At the front of a tracked chassis the belt turns round a pair of large discs that also keep it tight. This is one of those discs.

Along the axle, from the track's middle plane: lugs on the belt fill the space out to 24 mm; the clamped length of the fixed 15 mm axle runs from 15 to 48 mm. The belt reaches 50 mm out, its inner face must run at 90 mm radius, and its lugs stand 11 mm in from there. Outside, a 58 mm cap seats at 52 mm. Its spigot is 31.7 mm across and 4 mm long, and its three 4.2 mm self-tapping screws lie on a 46 mm circle and reach 13 mm in.

Full drive torque in reverse puts 2 kN on the axle, shared by the two discs. The disc turns freely at walking pace in mud and rain, without greasing. Yearly need is 800, at four a machine.

Belt tension is the main load, 1 kN a disc, and it should fall between the bearings. The rim runs from 25 to 52 mm and the belt ends at 50, so the load's middle is at 37.5 mm. Sealed 15 × 32 × 9 bearings at the ends of the clamped length have their centres at 19.5 and 43.5 mm. The outer one takes 1 kN × 18 / 24 = 0.75 kN.

The disc is HDPE, turned to 180 mm. For 800 a year of a solid section 27 mm thick, bar and a lathe beat a mould, in which so thick a part would sink.

A 46 mm nave carries the inner bearing in to 15 mm. Both bores are 31.8 mm for a 0.2 mm press, and a web with a 28 mm hole separates the outer rings. The flat outer face has three pilot holes for the cap, 3.2 mm wide and 15 mm deep, and a ring groove 3 mm wide at 132 mm diameter.

The model, in build123d:

```python
"""Idler wheel."""

import math
from build123d import *

EDGE = 0.5  # lead-in on turned edges
BEARING_6002 = (15, 32, 9)
IDLER_D = 180
RIM_EDGE = 1.5
WHEEL_IN = 25  # inner face of every disc: the lugs run between them
IDLER_OUT = 52
DISH_D = 80
GROOVE_D, GROOVE_W = 132, 3
NAVE_IN, NAVE_WALL = 15, 7  # a nave on the inner face of a capped disc sets its two bearings well apart
IDLER_SEATS = (NAVE_IN, 39)
SHOULDER = 2  # what a shoulder takes of a bearing's ring
WEB_PLAY = 0.1  # between a disc's web and each outer ring
PLASTIC_GRIP = 0.2  # a bearing's press in a disc, tight up to 50 C; web, spacer and cap hold the ring sideways
CAP_SCREWS, CAP_SCREW_R = 3, 23
CAP_PILOT = 3.2
CAP_PILOT_DEPTH = 15


def chamfered(corners):
    """Corners (diameter, z) or (diameter, z, chamfer) of a half section, as plain points (diameter, z)."""
    points = []
    for before, (d, z, *edge), after in zip(corners[-1:] + corners[:-1], corners, corners[1:] + corners[:1]):
        if not edge:
            points.append((d, z))
            continue
        for other in (before, after):
            share = edge[0] / math.hypot((other[0] - d) / 2, other[1] - z)
            points.append((d + (other[0] - d) * share, z + (other[1] - z) * share))
    return points


def half_section(corners):
    with BuildSketch(Plane.XZ) as section:
        Polygon(*[(d / 2, z) for d, z in chamfered(corners)], align=None)
    return section.sketch


def turned(corners):
    with BuildPart() as piece:
        revolve(half_section(corners), Axis.Z)
    return piece.part


def polar(radius, degrees):
    return radius * math.cos(math.radians(degrees)), radius * math.sin(math.radians(degrees))


def circle_of(radius, count, start=0):
    return [polar(radius, start + 360 * k / count) for k in range(count)]


def drill_section(d, depth):
    """A blind hole down from z = 0, with the point of a 118 degree drill."""
    return [(0, -depth - d / 2 / math.tan(math.radians(59))), (d, -depth), (d, 0), (0, 0)]


def seat_d(bearing):
    return bearing[1] - PLASTIC_GRIP


def disc_section(d, outer, bearing, seats, dish=0):
    """A disc on two bearings, one from each face, which shut its web in; their inner rings are clamped on a spacer."""
    bore, web, nave = seat_d(bearing), bearing[1] - 2 * SHOULDER, bearing[1] + 2 * NAVE_WALL
    web_start, web_end = seats[0] + bearing[2] + WEB_PLAY, seats[1] - WEB_PLAY
    back = [(nave, seats[0], EDGE), (nave, WHEEL_IN, RIM_EDGE)] if seats[0] < WHEEL_IN else []
    face = [(DISH_D, outer, EDGE), (DISH_D, outer - dish)] if dish else []
    return [(bore, seats[0], EDGE), *back, (d, WHEEL_IN, RIM_EDGE), (d, outer, RIM_EDGE), *face, (bore, outer - dish, EDGE),
            (bore, web_end), (web, web_end), (web, web_start), (bore, web_start)]


IDLER_WHEEL = disc_section(IDLER_D, IDLER_OUT, BEARING_6002, IDLER_SEATS)
CAP_HOLES = circle_of(CAP_SCREW_R, CAP_SCREWS)

with BuildPart() as wheel:
    revolve(half_section(IDLER_WHEEL), Axis.Z)
    with Locations((0, 0, IDLER_OUT)):
        Torus(GROOVE_D / 2, GROOVE_W / 2, mode=Mode.SUBTRACT)
    with Locations(*[(x, y, IDLER_OUT) for x, y in CAP_HOLES]):
        add(turned(drill_section(CAP_PILOT, CAP_PILOT_DEPTH)), mode=Mode.SUBTRACT)

result = wheel.part
```
